- End cap of a spray robot's wrist. It closes the chamber that holds a pair of bevel gears, and comes off to reach them.
- Datum: the chamber's axis and the housing's end face.
- Housing: chamber bore 52 mm; end face 68 mm wide, a half circle on one side and square toward the tool flange, where it reaches 36 mm from the axis; four M3 threads, 8 mm deep, on a 60 mm circle at 45° to the housing's sides.
- Paint and air hoses wind over the cap as the wrist turns, and must not snag or chafe.
- No load but the hoses' rubbing. Weight counts, as a painter carries the wrist by hand in teaching.
- Solvent, overspray and frequent wiping.
- 40 a year.

Hoses decide the shape. The cap has the outline of the housing's end face, 68 mm wide and 70 mm long. It is 20 mm high, and its outer edge is rounded to 12 mm so a hose slides over it. It is milled from 25 mm 6061 plate.

A spigot of 51.95 mm, 3 mm long, centres it in the 52 mm chamber. Bare metal on metal, the joint wouldn't keep solvent out of the gears. So the cap goes on with a thin bead of solvent-proof, silicone-free flange sealant on the end face, laid inside the screws, and with a fresh bead each time it has been off.

The screws sit on a 60 mm circle, where ordinary heads would catch a hose. On the round side that is right under the rounding, so two 6.5 mm notches are milled down to 9 mm above the joint, open to the outside. At the square corners two plain 6.5 mm counterbores go down as far. An M3 cap head is 3 mm high and ends at 12 mm; in the notches the rounded surface is still at 13 mm by the head's outer edge.

Sharp edges would chafe a hose. So the edges of the notches and counterbores, and the cap's two square corners, are rounded to 0.5 mm by hand before the cap is painted; the model leaves them sharp. I ask the housing's designer for the same 0.5 mm on the housing's two square corners, which run on from the cap's.

The housing's corners would stand 15.5 mm out past a round cap, and a hose could catch on the ledge they left, however smooth its edges. That is why the cap follows the housing out to both corners, which adds about 0.03 kg. The screws' clearance lets the cap turn by up to 0.3 mm at the corners, so its sides are set flush with the housing's before the screws are tightened.

The cap is solid and weighs about 0.22 kg. Hollowing it would relieve the painter's hand a little, at the price of more machining. That is a trade-off I keep.

The model, in CadQuery:

```python
"""Wrist dome."""

import math
import cadquery as cq

PLAY = 0.05
CLEAR = {3: 3.4, 4: 4.5, 5: 5.5, 6: 6.6, 8: 9.0, 10: 11.0, 12: 13.5, 16: 17.5}


def polar(r, angle):
    return r * math.cos(math.radians(angle)), r * math.sin(math.radians(angle))


def circle_of(d, count, first=0):
    return [polar(d / 2, first + 360 * k / count) for k in range(count)]


WRIST_R, WRIST_TOP = 34, 36  # the housing's end face: half its width, and its reach toward the tool flange
CHAMBER = 52
SCREW_CIRCLE = 60
DOME_SCREWS = circle_of(SCREW_CIRCLE, 4, 45)
DOME_SPIGOT, DOME_HIGH, DOME_CROWN, DOME_SINK = (CHAMBER - PLAY, 3), 20, 12, (6.5, 9)  # rounded for the hoses that wind over it


def dome_outline():
    """The housing's end face: a half circle, and square toward the tool flange, which lies at -y."""
    return (
        cq.Workplane("XY")
        .moveTo(WRIST_R, 0)
        .threePointArc((0, WRIST_R), (-WRIST_R, 0))
        .lineTo(-WRIST_R, -WRIST_TOP)
        .lineTo(WRIST_R, -WRIST_TOP)
        .close()
    )


def dome_notches():
    """Open notches on the round side, and plain counterbores at the square corners."""
    d, z = DOME_SINK
    high = DOME_HIGH + 1 - z
    reach = 0.2 * SCREW_CIRCLE  # between the centres of a notch's two ends
    notches = (
        cq.Workplane("XY", origin=(0, 0, z))
        .polarArray(1.2 * SCREW_CIRCLE / 2, 45, 90, 2)
        .slot2D(reach + d, d)
        .extrude(high)
    )
    counterbores = (
        cq.Workplane("XY", origin=(0, 0, z))
        .pushPoints(DOME_SCREWS[2:])
        .circle(d / 2)
        .extrude(high)
    )
    return notches, counterbores


part = dome_outline().extrude(DOME_HIGH).faces(">Z").edges().fillet(DOME_CROWN)

# a bead of sealant goes round it, inside the screws
spigot = cq.Workplane("XY").circle(DOME_SPIGOT[0] / 2).extrude(-DOME_SPIGOT[1])
part = part.union(spigot)

# these edges and the two corners are rounded to 0.5 by hand
for notch in dome_notches():
    part = part.cut(notch)

holes = cq.Workplane("XY").pushPoints(DOME_SCREWS).circle(CLEAR[3] / 2).extrude(DOME_SINK[1])
result = part.cut(holes)
```
